A sprung slide presses this connector down into the top of a chromatography column, so that changing a column takes one movement.

- Below, it enters the column's female Luer taper (6 %, ISO 80369-7). The slide presses with 57 N; no twisting or locking.
- Above, it fits a steel block with a flat-bottomed 1/4-28 UNF port, 8 mm deep, threaded for 6.5 mm. A PTFE washer, 5.3 × 2 × 0.5 mm, lies on the port's floor and must make the seal.
- Solvent passes at up to 300 mL/min and 21 bar, 25 bar in a fault.
- The column's rim must stay at least 10 mm below the block.
- It must be replaceable with a common spanner.
- Annual need: 800.

At 25 bar the pressure on the 4.3 mm taper mouth is 36 N. The slide's 57 N exceeds that, so a plain taper is enough and a locking collar would only slow the change.

I turn it from 10 mm hexagon bar in 316, so the spanner flats come with the stock. The taper is 7.5 mm long and grows from 3.95 to 4.4 mm. A 2 mm bore leaves almost 1 mm of wall at the tip, where 57 N gives 57 / 9.1 = 6 MPa.

The threaded end reaches 7.5 mm into the port and bears on the washer. The hexagon starts 2.5 mm outside the port, so it never touches the block and all the tightening goes into the seal. A 6 mm neck beyond it puts the taper's root 14 mm from the block, clear of the column's rim. The finished part is passivated.

The model, in CadQuery:

```python
"""Luer spike, drawn tip up: z = 0 is the block's lower face, and z points down to the column in use."""

import math
import cadquery as cq

PORT_THREAD = 6.35
PORT_DEPTH = 8


def hexagon(flats, span):
    return (
        cq.Workplane("XY", origin=(0, 0, span[0]))
        .polygon(6, 2 * flats / math.sqrt(3))
        .extrude(span[1] - span[0])
    )


def turned(profile):
    """A section of (diameter, z) points, turned about z."""
    return (
        cq.Workplane("XZ")
        .polyline([(d / 2, z) for d, z in profile])
        .close()
        .revolve(360, (0, 0), (0, 1))
    )


LUER_BORE = 2
LUER_FOOT = 0.5 - PORT_DEPTH  # on its PTFE washer
LUER_STEM = [(LUER_BORE, LUER_FOOT), (4.6, LUER_FOOT), (5, LUER_FOOT + 0.2), (5, -5.1), (PORT_THREAD, -4.4), (PORT_THREAD, 0.5), (5, 0.5), (5, 2.5), (12, 2.5), (12, 7.5)]
LUER_HEX = 10
LUER_LENGTH = 7.5
LUER_TAPER = 0.06

spike = turned(
    [*LUER_STEM, (6, 7.5), (6, 14), (3.95 + LUER_TAPER * LUER_LENGTH, 14), (3.95, 14 + LUER_LENGTH), (LUER_BORE, 14 + LUER_LENGTH)]
).intersect(hexagon(LUER_HEX, (-PORT_DEPTH, 22)))

result = spike
```
